Inner half of a folding drone arm's hinge. Datum: the arm's axis X, outward, with zero at the fold pin; z is up.

- Inner arm: tube of 36 outside and 33 inside, ending at x = −22, with four 3.3 holes at x = −42.
- Lead guide: flange 35.6 x 1 against the tube's end, then a funnel from 33.4 down to 25.4 diameter, ending at −7.3.
- Outer arm's tongue: 13 high, tip at −6.8, full-diameter shoulder at +10. It folds 137 degrees towards +y, where its flank, 5.5 from the pin's axis, must meet a stop.
- Fold pin: vertical at y = 15; 4 mm journal, 6 mm head above, M3 end below. Springs under its head press the tongue down with 1,000 N.
- Lock sleeve: M45 x 1.5 thread from −17 to −7.5 when locked, then a 45.4 relief to −4 and a bore of 43.3 beyond it.
- Load: 32 N m of bending when locked.
- Outdoors; 400 a year.

Most of this part is round, so it is turned from 7075-T6 bar and then milled. The strong alloy is for the M3 thread, which holds the springs' 1,000 N in a short length, and for the lock thread, which is used at every flight.

The tube sits in a 36.2 mm bore, bonded and held by four sunk rivets. The bore then narrows to 34 and 26 mm round the lead guide. In front of the thread the nose is 42.6 mm across, so the sleeve slides over it.

A 13.1 mm slot takes the tongue, and the ears end at x = 10, where they butt on its shoulder. Locked, that face and the sleeve carry the bending. The pin's shoulder seats in the lower cheek, about 8.5 mm thick there, so the spring force stays in that cheek. A flat at y = 20.5 stops the fold. The same milled outline clears the tongue's shoulder as it swings.

The part in CadQuery (millimetres):

```python
"""Hinge fork."""

import math
import cadquery as cq

PIVOT_Y = 15
LEAD_IN = 0.5
TUBE_SEAT = 36.2
SOCKET_D, NOSE_D = 41, 42.6
LOCK_THREAD = 45
FORK_BACK, FORK_SEAT, THREAD_FROM, THREAD_TO, SLOT_FLOOR, JOINT_FACE = -50, -21, -17, -9, -7, 10
SLOT_H = 13.1
FORK_BORE, FORK_BORE_FROM, HINGE_BORE = 26, -10, 34
STOP_FLAT = 20.5
PIN_D = 4
PIN_HEAD_D = 6
PIN_FLAT_Y = 11.5
PIN_FLAT_Z = 10.5
PIN_SEAT = -8.5
PIN_THREAD = 3
RIVET_AT, RIVET_HOLE, RIVET_HEAD, RIVET_CONE, RIVET_TOP = 42, 3.3, 6.7, 120, 20  # ISO 15984 3.2 x 8, for a grip of 3 to 5; its head is sunk 0.5 below the outside
RIVET_SINK = 6.8


def rivet_cone(d):
    """How far under the top of a rivet's head its cone has that diameter."""
    return (RIVET_HEAD - d) / 2 / math.tan(math.radians(RIVET_CONE / 2))


def rivet_hole():
    points = [(0, 2), (RIVET_SINK / 2, 2), *[(d / 2, -rivet_cone(d)) for d in (RIVET_SINK, RIVET_HOLE)], (RIVET_HOLE / 2, -6), (0, -6)]
    return cq.Workplane("XZ").polyline(points).close().revolve(360, (0, 0, 0), (0, 1, 0))


FORK_OUTSIDE = [(NOSE_D / 2 - LEAD_IN, JOINT_FACE), (NOSE_D / 2, JOINT_FACE - LEAD_IN), (NOSE_D / 2, THREAD_TO), (LOCK_THREAD / 2, THREAD_TO - 1.2), (LOCK_THREAD / 2, THREAD_FROM + 1.2),
                (NOSE_D / 2, THREAD_FROM), (SOCKET_D / 2, THREAD_FROM), (SOCKET_D / 2, FORK_BACK + LEAD_IN), (SOCKET_D / 2 - LEAD_IN, FORK_BACK)]
FORK_INSIDE = [(TUBE_SEAT / 2 + LEAD_IN, FORK_BACK), (TUBE_SEAT / 2, FORK_BACK + LEAD_IN), (TUBE_SEAT / 2, FORK_SEAT), (HINGE_BORE / 2, FORK_SEAT), (HINGE_BORE / 2, FORK_BORE_FROM - (HINGE_BORE - FORK_BORE) / 2),
               (FORK_BORE / 2, FORK_BORE_FROM), (FORK_BORE / 2, JOINT_FACE)]
FORK_RELIEF = [(THREAD_FROM - 5, STOP_FLAT), (4, STOP_FLAT), (JOINT_FACE + 2, PIVOT_Y - 3.5), (JOINT_FACE + 2, SOCKET_D), (THREAD_FROM - 5, SOCKET_D)]

part = (
    cq.Workplane("XY")
    .polyline([(x, r) for r, x in FORK_OUTSIDE + FORK_INSIDE])
    .close()
    .revolve(360, (0, 0, 0), (1, 0, 0))
)
slot = cq.Workplane("XY", origin=(SLOT_FLOOR, 0, 0)).box(SOCKET_D, 2 * SOCKET_D, SLOT_H, centered=(False, True, True))
relief = cq.Workplane("XY").polyline(FORK_RELIEF).close().extrude(SOCKET_D, both=True)
part = part.cut(slot).cut(relief)

# spot face for the drill
spot_face = cq.Workplane("XY", origin=(0, PIVOT_Y + 3, PIN_FLAT_Z)).circle(PIVOT_Y + 3 - PIN_FLAT_Y).extrude(SOCKET_D)
pivot = cq.Workplane("XY", origin=(0, PIVOT_Y, 0))
part = (
    part.cut(spot_face)
    .cut(pivot.circle(PIN_HEAD_D / 2).extrude(SOCKET_D))
    .cut(pivot.circle(PIN_D / 2).extrude(PIN_SEAT))
    .cut(pivot.circle(PIN_THREAD / 2).extrude(SOCKET_D, both=True))
)

rivet = rivet_hole().translate((-RIVET_AT, 0, RIVET_TOP))
for a in (0, 90, 180, 270):
    part = part.cut(rivet.rotate((0, 0, 0), (1, 0, 0), a))

result = part
```
